A linear axis finds its home position when this part, carried along by the carriage, interrupts a light beam in a fixed slotted sensor.

Distances are outward from the side face that carriage and body share; heights are from the body's base.
- Carriage: two M3 threads in its side, 52 mm apart, at height 107. Its side face spans heights 96.5 to 118.
- Sensor: stands 13.4 out from the body, top at 91.5. Its slot is open upward and along the travel, 5 wide and 9 deep, centred 6.7 out.
- The depth in the slot must be adjustable when a sensor is replaced.
- It passes at up to 1.9 m/s without touching.
- Exposed to chips and hands; no plating to wear off.
- 200 a year.

The beam lies 6.7 mm out and below the carriage, so the flag is a Z: flat on the carriage, a step outward, then down. I cut it by laser from 1.2 mm stainless 304, whose cut edges need no coating.

The hanging leg is centred in the slot, which leaves (5 − 1.2) / 2 = 1.9 mm on each side. Its tip is at height 86, 5.5 mm into the slot and 3.5 above the floor.

The two screw holes are upright slots, 7 × 3.4 mm. They give 2 mm up or down, and even at the lowest setting the tip clears the floor by 1.5.

At 60 mm long it just takes in both screws. The step is too short for an ordinary brake die, so it is formed over a mandrel, with an inside radius of 1.2 mm, equal to the thickness.

CAD program (CadQuery, mm):

```python
"""Sensor flag."""

import cadquery as cq

FLAG_L, FLAG_T, FLAG_R, FLAG_TOP, FLAG_STEP, FLAG_TIP, FLAG_SCREW_X, FLAG_SCREW_Z = 60, 1.2, 1.2, 113, 99, 86, 26, 107
FLAG_SLOT_L = 7  # upright slots set the flag's depth in the home sensor
HOME_W = 13.4
CLEAR = {3: 3.4, 4: 4.5, 5: 5.5, 6: 6.6}

FLAG_REACH = (HOME_W + FLAG_T) / 2  # the flag runs in the middle of the sensor's fork


def stepped_sheet(step, reach, tip):
    """A sheet that lies on the carriage at y = 0, steps out and hangs down."""
    t, r = FLAG_T, FLAG_R
    points = [(0, FLAG_TOP), (-t, FLAG_TOP), (-t, step + t), (-reach, step + t), (-reach, tip), (t - reach, tip), (t - reach, step), (0, step)]
    sheet = cq.Workplane("YZ").polyline(points).close().extrude(FLAG_L / 2, both=True)
    for y, z, radius in [(-t, step + t, r), (-reach, step + t, r + t), (t - reach, step, r), (0, step, r + t)]:
        sheet = sheet.edges(cq.selectors.NearestToPointSelector((0, y, z))).fillet(radius)
    return sheet


slots = (
    cq.Workplane("XZ")
    .pushPoints([(s * FLAG_SCREW_X, FLAG_SCREW_Z) for s in (-1, 1)])
    .slot2D(FLAG_SLOT_L, CLEAR[3], 90)
    .extrude(FLAG_T)
)
flag = stepped_sheet(FLAG_STEP, FLAG_REACH, FLAG_TIP).cut(slots)

result = flag
```
